Background: the lid of a quadcopter's body, on which the pilot straps the battery.

Requirements, from the body's centre with x across and y aft:
- It rests on eight M3 posts at (±31.5, ±64), (±22, -120) and (±13.5, 163), with screws from above.
- Two upright camera plates, 2.5 mm thick, stand under the nose at x = ±10.75. Each has two tabs 6 mm long, centred at y = -142.5 and -126, which this part must locate.
- The battery weighs 25 N and presses with 114 N at full thrust, when the aircraft flies without a payload. Its straps go round the plate near the middle and must not slide along it.
- At the tail, a battery plug 21 mm wide leans back 25°. Its front face crosses the plate's level at about y = 167.5.
- Power leads run close beneath, so a chafed lead must not find a conductor.
- Outdoors, 2,000 a year, as light as practical.

An insulating sheet is the natural answer to leads below and a battery above. I choose 2 mm glass-epoxy laminate. Phenolic laminate is lighter, cheaper and easier to rout, but too weak at the waist, as the sum below shows. Glass soon blunts steel cutters, so the plate is routed with carbide, and the dust is drawn off.

The plate is 320 mm long. It swells to about 78 mm at the middle posts and narrows between them to a 48 mm waist, some 70 mm long. The straps sit there, and the lobes keep them from sliding.

Triangular windows lighten the waist and leave a lattice. At the narrowest row about 23 mm of width remains. With 114 N spread over the 128 mm between posts, bending is 114 × 128 / 8 = 1,824 N mm, or 119 MPa. Phenolic laminate breaks at some 100 to 150 MPa, which would leave no margin. Glass-epoxy laminate of the same thickness insulates too and bears about 340 MPa, 2.9 times that stress. It weighs a third more.

The tab slots are 2.7 × 6.2 mm, 0.2 mm over the tabs each way. A round cutter can't make square corners, so each corner is drilled out at 1.6 mm. A notch in the tail clears the plug. The arrow and wedge windows further aft save a little more weight.

The part in build123d (millimetres):

```python
"""Top plate."""

from build123d import *

CORNERS = [(1, -1), (-1, -1), (-1, 1), (1, 1)]
TOP_T = 2  # glass-epoxy laminate: phenolic would have no margin at the waist
SIDE_T = 2.5
M3_HOLE = 3.2
NOSE_POST, ARM_POST, TAIL_POST = (22, -120), (31.5, 64), (13.5, 163)
EDGE_R = 3
WINDOW_R = 0.8
NOSE = [(4, -146), (9, -150), (15, -150), (23, -142), (28, -120), (22, -110), (22, -84), (35, -78.5), (39, -60)]
TOP_EDGE = NOSE + [(24, -37), (24, 35), (39, 56), (38, 72), (22, 84), (22, 146), (23.5, 153), (23, 166), (19, 170), (13.5, 170), (9.5, 165.5)]
TRUSS = [[(3.5, 29), (3.5, 57), (15.5, 43)], [(16, 8.5), (16, 37.5), (4.5, 23)], [(3.5, 2.5), (3.5, 18.5), (17, 2.5)]]
TOP_DARTS = [[(13, -108), (17.5, -58.5), (6, -69)], [(17.5, 85), (17.5, 151), (12.5, 147), (6.5, 105)]]
TOP_ARROW = [(0, 101), (13, 70), (10.5, 65), (0, 76), (-10.5, 65), (-13, 70)]
TOP_WEDGE = [(0, 114), (7.5, 155), (-7.5, 155)]
CAMERA_W = 19
SIDE_X = (CAMERA_W + SIDE_T) / 2
TAB_L, TAB_YS, TAB_PLAY = 6, (-142.5, -126), 0.2
RELIEF_D = 1.6  # the corners of the tab slots are drilled out


def pair(*points):
    return [(side * x, y) for x, y in points for side in (1, -1)]


def four(*points):
    return [(sx * x, sy * y) for x, y in points for sx, sy in CORNERS]


def whole(half):
    """A closed outline from its left half."""
    return half + [(-x, y) for x, y in reversed(half)]


def rounded(points, radius):
    """A polygon with all its corners rounded."""
    turn = sum(a[0] * b[1] - a[1] * b[0] for a, b in zip(points, points[1:] + points[:1]))
    with BuildSketch() as sketch:
        Polygon(*(points if turn > 0 else points[::-1]), align=None)
        fillet(sketch.vertices(), radius)
    return sketch.sketch


POSTS = four(ARM_POST) + pair(NOSE_POST, TAIL_POST)
TAB_SLOTS = pair(*[(SIDE_X, y) for y in TAB_YS])
SLOT_SIZE = (SIDE_T + TAB_PLAY, TAB_L + TAB_PLAY)


def tab_slots():
    with BuildSketch() as sketch:
        with Locations(*TAB_SLOTS):
            Rectangle(*SLOT_SIZE)
            with GridLocations(*SLOT_SIZE, 2, 2):
                Circle(RELIEF_D / 2)
    return sketch.sketch


def top_windows():
    halves = TOP_DARTS + TRUSS + [[(x, -y) for x, y in window] for window in TRUSS]
    return [rounded(w, WINDOW_R) for w in [[(side * x, y) for x, y in half] for half in halves for side in (1, -1)] + [TOP_ARROW, TOP_WEDGE]]


with BuildPart() as part:
    with BuildSketch():
        add(rounded(whole(TOP_EDGE), EDGE_R))
        add([*top_windows(), tab_slots()], mode=Mode.SUBTRACT)
        with Locations(*POSTS):
            Circle(M3_HOLE / 2, mode=Mode.SUBTRACT)
    extrude(amount=TOP_T)

result = part.part
```
